The base of a table-mounted robot arm carries the shoulder drive and the cable entry, indoors; 600 are needed a year. From the table and the shoulder axis (x forward), it meets M8 table threads at x −105 and 45, y ±80, with 6 mm dowels at x −30, y ±80; a 120 mm drive flange at z 141 with eight M4 screws on a 109 mm circle, a 96 mm spigot 12 mm long and a 60 mm square motor hanging to z 27; a rear plate at x −130 with M4 screws at y ±57, z 28 and 90; and an upright M32x1.5 conduit fitting at x −99, z 117. The arm's underside turns at z 152 and carries two 16 mm stop heads, 10 mm high, at 69 mm radius and ±30° from its centreline; they must be stopped near ±129° through 8 mm rubber pads, at 860 N. Inside, an earth terminal is held to the floor by an M4 screw at x −20, y −22, z 14. The arm has a zero mark at its rear, on its centreline, which is read against one on the base.

The motor needs a deep hollow that opens to the top and the rear, so I sand cast the base in A356-T6 round one core. The side walls are 6 mm and lean in by 2.2° for the pattern. The rear wall is at least 10 mm, to give the plate's M4 screws thread. Under the middle the foot is relieved by 4 mm, so only two side strips of its underside are milled.

The tower closes in to a 96 mm seat. This lets the square motor through, which is about 80 mm across its rounded corners.

The stop is a cast lug 18 mm wide behind the tower, up to z 150.5 and so 1.5 mm under the arm. Half the lug, a pad and half a head add up to 9 + 8 + 8 = 25 mm. At 69 mm radius that is 21.2°, and the arm stops at 180 − 30 − 21.2 = 128.8°.

CAD program (FreeCAD, mm):

```python
"""Base."""

import math

import FreeCAD as App
import Part
from FreeCAD import Vector

CLEAR = {3: 3.4, 4: 4.5, 8: 9}
LEAD_IN = 0.5
SIDE_DRAFT = 1.2
FOOT_T, FOOT_W, FOOT_R, FOOT_FRONT, BASE_REAR = 12, 190, 33, 78, -130
RELIEF_W, RELIEF_H = 104, 4
TABLE_BOLTS = [(x, y) for x in (-105, 45) for y in (-80, 80)]  # M8 on 150 x 160
TABLE_SPOT_D, TABLE_SPOT_H = 17, 1.5
TABLE_DOWELS, TABLE_DOWEL_D, TABLE_DOWEL_H = [(-30, -80), (-30, 80)], 6, 6
BASE_R, BASE_DRAFT, BASE_TOP_Z, TOWER_R, TOWER_EDGE_R = 69, 2.2, 141, 64.4, 3
ARCH_SIDE_Z, ARCH_CROWN_Z = 101, 122
BASE_WALL, BASE_FLOOR_Z, BASE_ROOF_Z, REAR_WALL = 6, 11, 130, 10
WINDOW_W, WINDOW_H, WINDOW_Z = 104, 76, 60
REAR_SCREWS = [(y, z) for y in (-57, 57) for z in (28, 90)]
BASE_EARTH, EARTH_PAD_D, EARTH_PAD_Z = (-20, -22), 11, 14
GLAND_X, GLAND_Z, GLAND_SPOT_D, GLAND_M = -99, 117, 47, 32
BASE_LUG_X = (-73, -61)
BASE_LUG_W = 18
BASE_LUG_Z = 150.5
TICK_H = 0.6
FLANGE_SPIGOT_D = 96
FLANGE_PCD = 109
FLANGE_N = 8
ORIGIN, X, Z = Vector(0, 0, 0), Vector(1, 0, 0), Vector(0, 0, 1)


def polar(radius, angle, centre=(0, 0)):
    return centre[0] + radius * math.cos(math.radians(angle)), centre[1] + radius * math.sin(math.radians(angle))


def bolt_circle(pcd, count, start=0.0, centre=(0, 0)):
    return [polar(pcd / 2, start + 360 * k / count, centre) for k in range(count)]


FLANGE_SCREWS = bolt_circle(FLANGE_PCD, FLANGE_N, 22.5)
BASE_TICK = [(x, 0, BASE_LUG_Z - TICK_H) for x in (BASE_LUG_X[0] - 2, BASE_LUG_X[1] + 2)]  # the two ends of the zero mark's root


def seat(diameter, mouth_z, floor_z, lead_in=LEAD_IN):
    """The room of a bored seat with its lead-in."""
    r = diameter / 2
    corners = [(0, floor_z), (r, floor_z), (r, mouth_z - lead_in), (r + lead_in, mouth_z), (0, mouth_z), (0, floor_z)]
    section = Part.Face(Part.makePolygon([Vector(x, 0, z) for x, z in corners]))
    return section.revolve(ORIGIN, Z, 360)


def vee(root):
    """The room of an engraved line along x, from the two ends of its root; it opens upward."""
    (x0, _, z), (x1, _, _) = root
    section = Part.makePolygon([Vector(x0, 0, z), Vector(x0, 1, z + 1), Vector(x0, -1, z + 1), Vector(x0, 0, z)])
    return Part.Face(section).extrude(Vector(x1 - x0, 0, 0))


def lean(height, angle):
    return height * math.tan(math.radians(angle))


def block(lower, upper, height):
    """A block on z = 0 between two level rectangles, each given as (x0, x1, half width)."""
    (x0, x1, y0), (x2, x3, y1) = lower, upper
    wedge = Part.makeWedge(x0, 0, -y0, -y1, x2, x1, height, y0, y1, x3)
    return wedge.rotated(ORIGIN, X, 90)


def drafted_box(x0, x1, width, radius, z0, z1, angle):
    """The rounded rectangle at z0, drawn to z1 and narrowing by the angle."""
    height = abs(z1 - z0)
    inset = lean(height, angle)
    xa, xb, side = x0 + radius, x1 - radius, width / 2
    y = side - radius
    pieces = [
        block((x0, x1, y), (x0 + inset, x1 - inset, y), height),
        block((xa, xb, side), (xa, xb, side - inset), height),
    ]
    for cx, cy, turn in ((xb, y, 0), (xa, y, 90), (xa, -y, 180), (xb, -y, 270)):
        centre = Vector(cx, cy, 0)
        corner = Part.makeCone(radius, radius - inset, height, centre, Z, 90)
        pieces.append(corner.rotated(centre, Z, turn))
    body = pieces[0].multiFuse(pieces[1:]).removeSplitter()
    if z1 < z0:
        body = body.mirror(ORIGIN, Z)
    return body.translated(Vector(0, 0, z0))


def drafted_d(radius, rear, z0, z1, angle):
    """The D outline, round to the front, at z0, drawn up to z1 and narrowing by the angle."""
    height = z1 - z0
    inset = lean(height, angle)
    nose = Part.makeCone(radius, radius - inset, height, ORIGIN, Z, 180).rotated(ORIGIN, Z, -90)
    tail = block((rear, 0, radius), (rear + inset, 0, radius - inset), height)
    return nose.fuse(tail).removeSplitter().translated(Vector(0, 0, z0))


def edges_at(shape, z):
    return [e for e in shape.Edges if abs(e.BoundBox.ZMin - z) + abs(e.BoundBox.ZMax - z) < 0.01]


def base_roof(radius, top_z, drop, blend, edge):
    """All that lies under the arched rear and the round tower, which a fillet joins."""
    side = FOOT_W / 2
    sag = (ARCH_CROWN_Z - ARCH_SIDE_Z) * (side / TOWER_R) ** 2
    crown_z = ARCH_CROWN_Z - drop
    left = Vector(BASE_REAR, -side, crown_z - sag)
    right = Vector(BASE_REAR, side, crown_z - sag)
    arc = Part.Arc(left, Vector(BASE_REAR, 0, crown_z), right).toShape()
    rest = Part.makePolygon([right, Vector(BASE_REAR, side + 5, -10), Vector(BASE_REAR, -side - 5, -10), left])
    arch = Part.Face(Part.Wire([arc] + rest.Edges)).extrude(Vector(160 - BASE_REAR, 0, 0))
    tower = Part.makeCone(radius + lean(top_z - 60, BASE_DRAFT), radius, top_z - 60, Vector(0, 0, 60))
    roof = arch.fuse(tower).removeSplitter()
    roof = roof.makeFillet(blend, [e for e in roof.Edges if isinstance(e.Curve, Part.BSplineCurve)])
    return roof.makeFillet(edge, edges_at(roof, top_z))


def base_lug():
    x0, x1 = BASE_LUG_X
    lug = Part.makeBox(x1 - x0, BASE_LUG_W, BASE_LUG_Z - BASE_TOP_Z, Vector(x0, -BASE_LUG_W / 2, BASE_TOP_Z))
    return lug.makeFillet(0.5, [e for e in lug.Edges if e.BoundBox.ZLength > 1])


def base_relief():
    z0 = -3
    y0 = (RELIEF_W + 1) / 2
    y1 = y0 - lean(RELIEF_H - z0, 5)
    corners = [(-y0, z0), (y0, z0), (y1, RELIEF_H), (-y1, RELIEF_H), (-y0, z0)]
    section = Part.Face(Part.makePolygon([Vector(-200, y, z) for y, z in corners]))
    relief = section.extrude(Vector(300, 0, 0))
    return relief.makeFillet(2, [e for e in edges_at(relief, RELIEF_H) if e.Length > 200])


def base_outside():
    foot = (FOOT_FRONT - 260, FOOT_FRONT, FOOT_W, FOOT_R)
    body = drafted_box(*foot, RELIEF_H, FOOT_T, SIDE_DRAFT)
    body = body.makeFillet(1.5, edges_at(body, FOOT_T))
    body = body.fuse(drafted_d(BASE_R, -160, FOOT_T, BASE_TOP_Z + 10, BASE_DRAFT)).removeSplitter()
    joint = [
        e for e in edges_at(body, FOOT_T)
        if -165 < e.CenterOfMass.x < BASE_R + 1 and abs(e.CenterOfMass.y) < BASE_R + 1
    ]
    body = body.makeFillet(5, joint)
    body = body.fuse(drafted_box(*foot, RELIEF_H, 0, SIDE_DRAFT)).removeSplitter()
    body = body.cut(base_relief())
    body = body.common(base_roof(TOWER_R, BASE_TOP_Z, 0, 11, TOWER_EDGE_R))
    lug_foot = drafted_box(BASE_LUG_X[0] - 1.5, -54, 38, 7, ARCH_CROWN_Z - 6, BASE_TOP_Z, SIDE_DRAFT)  # foot of the stops' lug
    body = body.fuse(lug_foot).removeSplitter()
    return body.fuse(base_lug()).removeSplitter()


def base_window():
    depth = REAR_WALL + 10
    corner = Vector(BASE_REAR + REAR_WALL + 5 - depth, -WINDOW_W / 2, WINDOW_Z - WINDOW_H / 2)
    window = Part.makeBox(depth, WINDOW_W, WINDOW_H, corner)
    return window.makeFillet(6, [e for e in window.Edges if e.BoundBox.XLength > 1])


def base_room():
    """The hollow, with its openings to the rear and to the top."""
    room = drafted_d(BASE_R - BASE_WALL, BASE_REAR + REAR_WALL, BASE_FLOOR_Z, BASE_TOP_Z, BASE_DRAFT)
    room = room.makeFillet(3, [
        e for e in room.Edges
        if e.CenterOfMass.z < BASE_FLOOR_Z + 1 or (e.CenterOfMass.x < -100 and e.CenterOfMass.z < 100)
    ])
    room = room.common(base_roof(TOWER_R - BASE_WALL + 0.5, BASE_ROOF_Z, 11, 6, 3))
    # where the arch meets the rear wall and the two side walls
    room = room.makeFillet(2.5, [
        e for e in room.Edges
        if e.Length > 80 and 90 < e.CenterOfMass.z < ARCH_CROWN_Z
        and (e.CenterOfMass.x < -100 or e.BoundBox.YLength < 1)
    ])
    room = room.fuse(base_window()).removeSplitter()
    pad = Part.makeCone(EARTH_PAD_D / 2 + 6, EARTH_PAD_D / 2, EARTH_PAD_Z - BASE_FLOOR_Z, Vector(*BASE_EARTH, BASE_FLOOR_Z))
    room = room.cut(pad)
    opening = Part.makeCylinder(FLANGE_SPIGOT_D / 2 - 2, 20, Vector(0, 0, BASE_ROOF_Z - 5))
    return room.fuse(opening).removeSplitter()


def hole(radius, depth, x, y, z):
    """The room of a hole going down from its mouth."""
    return Part.makeCylinder(radius, depth, Vector(x, y, z - depth))


def make_base():
    base = base_outside()
    base = base.cut(base_room())
    base = base.cut(seat(FLANGE_SPIGOT_D, BASE_TOP_Z, BASE_ROOF_Z - 2))
    base = base.cut([hole(2, 14, x, y, BASE_TOP_Z) for x, y in FLANGE_SCREWS])
    base = base.cut(vee(BASE_TICK))
    base = base.cut(Part.makeCylinder(GLAND_SPOT_D / 2, 30, Vector(GLAND_X, 0, GLAND_Z)))
    base = base.cut(hole(GLAND_M / 2, 14, GLAND_X, 0, GLAND_Z))
    spot_z = FOOT_T - TABLE_SPOT_H
    base = base.cut([Part.makeCylinder(TABLE_SPOT_D / 2, 8, Vector(x, y, spot_z)) for x, y in TABLE_BOLTS])
    base = base.cut([hole(CLEAR[8] / 2, FOOT_T, x, y, spot_z) for x, y in TABLE_BOLTS])
    base = base.cut(hole(2, EARTH_PAD_Z, *BASE_EARTH, EARTH_PAD_Z))
    base = base.cut([Part.makeCylinder(TABLE_DOWEL_D / 2, TABLE_DOWEL_H, Vector(x, y, 0)) for x, y in TABLE_DOWELS])
    base = base.cut([Part.makeCylinder(2, REAR_WALL + 2, Vector(BASE_REAR, y, z), X) for y, z in REAR_SCREWS])
    return base


result = make_base()
Part.show(result)
```
